In a robot's skirt, the drive electronics need a carrier ahead of the frame that faces backward, so that a technician reaches them through the rear door. It fixes to two upright 20 mm square posts with outer faces 250 mm apart. Each has two 3.3 mm pilot holes in its outer face, 125 mm above and below the carrier's middle. The skirt leaves 75 mm ahead of the posts' centres; the space behind the posts' front faces belongs to an appliance.

It holds two motor drivers (78 × 60 × 30 mm), a converter (54 × 50 × 22), a relay (38 × 36 × 36), a receiver (32 × 24 × 12) and a 110 × 80 mm controller board with holes on 100 × 70 mm. The cased units have an M3 ear at each side. Together they weigh about 0.6 kg, and the drivers give off heat. 200 a year.

I fold one sheet into a shallow U: a 256 × 290 mm face standing 68 mm ahead of the post centres, and two flanges that lap the posts' outer faces over their full 20 mm. From the face's inside to the posts' front there is 55 mm, so the 36 mm relay fits without reaching into the appliance's space.

The sheet is 3 mm 5052 aluminium. It bends cleanly at a 3 mm inner radius and spreads the drivers' heat over the whole face. It is also thick enough for six turns of M3 thread, so the units need no nuts behind the face, where no hand can get. The drivers sit side by side at the bottom and the controller above them. Four 4.2 mm holes take pressed-in standoffs for the board. The flanges have 4.8 mm holes for 4.2 mm tapping screws, and their free corners are rounded to 8 mm, for the wiring and for hands.

The model, in FreeCAD:

```python
"""Tray. The origin is the middle of its face, on the side toward the skirt. y is up, z points back to the door, and the posts' centres lie at z = 68."""

import FreeCAD as App
import Part
from FreeCAD import Vector

ALU_T = 3
TUBE = 20
POST_X = 115
TRAY_H = 290
TRAY_AHEAD = 68
TRAY_SCREW_Y = 125
TRAY_UNITS = {"Motor driver": ([(-54, -100), (54, -100)], (78, 60, 30)), "Logic converter": ([(54, -30)], (54, 50, 22)), "Receiver": ([(70, 64)], (32, 24, 12)),
              "Charge relay": ([(-66, -20)], (38, 36, 36))}
UNIT_EAR = 11
CONTROLLER_AT = (-42, 90)
CONTROLLER_HOLES = (100, 70)


def grid(w, h, at=(0, 0)):
    return [(at[0] + i * w / 2, at[1] + j * h / 2) for i in (-1, 1) for j in (-1, 1)]


def block(x, y, low, high, r):
    """A box from -x to x and from -y to y, with its two low edges along y rounded."""
    box = Part.makeBox(2 * x, 2 * y, high - low, Vector(-x, -y, low))
    edges = [e for e in box.Edges if abs(e.CenterOfMass.z - low) < 0.01 and abs(e.CenterOfMass.y) < 0.01]
    return box.makeFillet(r, edges)


def unit_screws(group):
    return [(x + side * (size[0] + UNIT_EAR) / 2, y) for places, size in group.values() for x, y in places for side in (-1, 1)]


TRAY_X = POST_X + TUBE / 2 + ALU_T

deep = TRAY_AHEAD + TUBE / 2
outside = block(TRAY_X, TRAY_H / 2, 0, deep, 2 * ALU_T)
inside = block(TRAY_X - ALU_T, TRAY_H / 2 + 1, ALU_T, deep + 1, ALU_T)
tray = outside.cut(inside)

corners = [e for e in tray.Edges if abs(e.CenterOfMass.z - deep) < 0.01 and abs(abs(e.CenterOfMass.y) - TRAY_H / 2) < 0.01]
tray = tray.makeFillet(8, corners)

holes = [Part.makeCylinder(4.8 / 2, 2 * TRAY_X, Vector(-TRAY_X, side * TRAY_SCREW_Y, TRAY_AHEAD), Vector(1, 0, 0)) for side in (-1, 1)]
for points, d in ((unit_screws(TRAY_UNITS), 3), (grid(*CONTROLLER_HOLES, CONTROLLER_AT), 4.2)):
    holes += [Part.makeCylinder(d / 2, ALU_T, Vector(x, y, 0)) for x, y in points]

result = tray.cut(holes)
Part.show(result)
```
